A desktop robot arm swings on a thin crossed roller bearing, and this part holds the bearing's outer ring down on the fixed base against a tilting moment of up to 2.5 N m, in dry rooms. Heights count from the base's flat face, 80 mm in diameter: a round register of 60.94 mm stands 3 mm high, the outer ring (61 mm, 5 mm wide, possibly 0.12 mm under) lies on it from 3 to 8 mm and may be touched inwards to 58 mm diameter, and a turntable turns above at 10 mm. The face has four M3 threads on a 72 mm circle, a screw on the turntable reaches in to 42 mm radius, and 300 parts are needed a year.

The ring must always squeeze the bearing, even a narrow one, so it may not rest on the base. I leave 0.3 mm open under its flange, and a bearing 0.12 mm under width still gets clamped.

It is turned from 6061 tube, drilled in a jig and anodised. The bore of 60.98 mm presses on the bearing by 0.02 mm and slides over the register with 0.04 mm play, so one diameter centres both. A 1.4 mm lip reaches in to 58 mm and bears on the outer ring only.

The flange is 80 mm across, inside the passing screw, and takes four M3 screws. At 0.5 N m each pulls about 0.5 / (0.2 × 0.003) = 830 N, against a lift of 2.5 / 0.061 = 41 N. Above the flange a 65 mm collar with a 2 mm wall leaves room for the screw heads. It ends at 9.4 mm, 0.6 mm under the turntable.

CAD program (CadQuery, mm):

```python
"""Bearing ring. Its lip clamps the bearing's outer ring down on the base's register, with its screws at 0.5 N m; z = 0 is the base's flat face."""

from math import cos, radians, sin
import cadquery as cq

TIGHT = 0.02
NIP = 0.3  # left open where screws must squeeze a bearing's ring, which may be under its width
CHAMFER = 0.3
CLEAR = {2: 2.4, 2.5: 2.9, 3: 3.4, 4: 4.5}  # clearance holes, ISO 273
HUB_D = 80
HUB_BOLT_R = 36
SLEW_D = 61
SLEW_W = 5
SLEW_SHOULDERS = (53, 58)
REGISTER_H = 3
RING_T, RING_COLLAR_D, RING_LIP = 5, 65, 1.4


def toward(start, length, heading):
    return start[0] + length * cos(radians(heading)), start[1] + length * sin(radians(heading))


ORIGIN = (0, 0)
HUB_BOLTS = [toward(ORIGIN, HUB_BOLT_R, a) for a in range(0, 360, 90)]


def half_section(*points):
    """Sketch of (radius, z) points, to revolve about Z."""
    return cq.Workplane("XZ").polyline(points).close()


rim, collar, seat, lip, c = HUB_D / 2, RING_COLLAR_D / 2, (SLEW_D - TIGHT) / 2, SLEW_SHOULDERS[1] / 2, CHAMFER
shoulder = REGISTER_H + SLEW_W
top = shoulder + RING_LIP
ring = half_section((seat + c, NIP), (rim - c, NIP), (rim, NIP + c), (rim, RING_T - c), (rim - c, RING_T), (collar, RING_T), (collar, top - c),
                    (collar - c, top), (lip, top), (lip, shoulder), (seat, shoulder), (seat, NIP + c)).revolve(360, (0, 0, 0), (0, 1, 0))
ring = ring.cut(cq.Workplane("XY").pushPoints(HUB_BOLTS).circle(CLEAR[3] / 2).extrude(top))

result = ring
```
